- This lever pulls the needle thread tight after each stitch in a sewing head.
- Datum: the centre of the crank journal that drives it. A needle bearing 8 x 12 x 8 mm sits there, pressed into the lever.
- Rocker joint: 29 mm from the datum. A shoulder screw with an M5 x 7 thread enters the lever from the front.
- Thread eye: 69 mm from the rocker joint, at 86 degrees to the line that runs on from datum through joint, to the right seen from the front. It passes thread only.
- Room: 9 mm front to back, between the crank and its pin's web.
- Motion: 2,800 cycles a minute; the eye travels about 77 mm each way.
- Oil mist and lint.
- 200 a year.

At 2,800 cycles a minute the lever mostly loads itself, so the long arm has to be light. I mill it from C45 and nickel-plate it against rust and for a smooth thread path.

The body is 8 mm wide, the length of the bearing, and leaves 1 mm in the 9 mm gap. The big end is 16 across round an 11.97 seat, which presses the bearing's cup and leaves 2 mm of wall. A web 6 mm deep joins it to an 11 mm boss, whose hole takes all 7 mm of the M5 thread.

From there the arm is only 3 x 4 mm and ends in a 6 mm boss with a 2.5 mm eye. Sharp rims would fray the thread, plated or not, so both rims of the eye are rounded to 0.5 mm, and polished before the lever is plated. The eye accelerates at about 0.0385 x 293² = 3,300 m/s². Arm and boss weigh about 6 g, which bends the root with some 0.55 N m, or 70 MPa. Uneven motion may double that, and C45 still has room in fatigue. Fillets of 4 and 6 mm blend the webs into the bosses.

CAD program (build123d, mm):

```python
"""Take-up lever."""

import math
from build123d import *

RIGHT = (1, 0, 0)
BACK = (0, 1, 0)
UP = (0, 0, 1)
CUT = Mode.SUBTRACT
TAKE_UP_LINK = 29
TAKE_UP_ARM = 69
TAKE_UP_BEND = 86
CUP_SEAT = 11.97
LEVER_Y = (28, 36)


def at(origin, way=UP, x=None):
    """A place whose z axis points the given way."""
    return Location(Plane(origin, x_dir=x or (BACK if abs(way[0]) > 0.9 else RIGHT), z_dir=way))


def polar(length, degrees, start=(0, 0)):
    return start[0] + length * math.cos(math.radians(degrees)), start[1] + length * math.sin(math.radians(degrees))


def rod(d, start, way, length, mode=Mode.ADD):
    with Locations(at(start, way)):
        Cylinder(d / 2, length, align=(Align.CENTER, Align.CENTER, Align.MIN), mode=mode)


def prism(axis, sketch, start, end, mode=Mode.ADD, taper=0):
    """Extrudes a sketch along an axis; its x and y are the two other axes, in their order."""
    plane = {"X": Plane.YZ.offset(start), "Y": Plane.XZ.offset(-start), "Z": Plane.XY.offset(start)}[axis]
    extrude(plane * sketch, amount=(start - end if axis == "Y" else end - start), taper=taper, mode=mode)


def link(points, web, blend=0):
    """A lever's sketch: bosses (x, y, radius) joined in a row by a web."""
    with BuildSketch() as sketch:
        for x, y, radius in points:
            with Locations((x, y)):
                Circle(radius)
        for a, b in zip(points, points[1:]):
            with Locations(((a[0] + b[0]) / 2, (a[1] + b[1]) / 2)):
                Rectangle(math.dist(a[:2], b[:2]), web, rotation=math.degrees(math.atan2(b[1] - a[1], b[0] - a[0])))
        if blend:
            fillet([v for v in sketch.vertices() if any(e.geom_type == GeomType.LINE and min((e @ 0 - Vector(v)).length, (e @ 1 - Vector(v)).length) < 1e-4 for e in sketch.edges())], blend)
    return sketch.sketch


wide, eye = LEVER_Y[1] - LEVER_Y[0], polar(TAKE_UP_ARM, 90 - TAKE_UP_BEND, (0, TAKE_UP_LINK))
with BuildPart() as lever:
    prism("Y", link([(0, 0, 8), (0, TAKE_UP_LINK, 5.5)], 6, 6), 0, wide)
    prism("Y", link([(0, TAKE_UP_LINK, 5.5), (*eye, 3)], 4, 4), wide - 3, wide)
    rod(CUP_SEAT, (0, 0, 0), BACK, wide, CUT)
    rod(5, (0, 0, TAKE_UP_LINK), BACK, wide, CUT)
    rod(2.5, (eye[0], 0, eye[1]), BACK, wide, CUT)
    fillet([edge for edge in lever.edges() if edge.geom_type == GeomType.CIRCLE and edge.radius < 1.5], 0.5)  # the eye's rims, polished before plating

result = lever.part
```
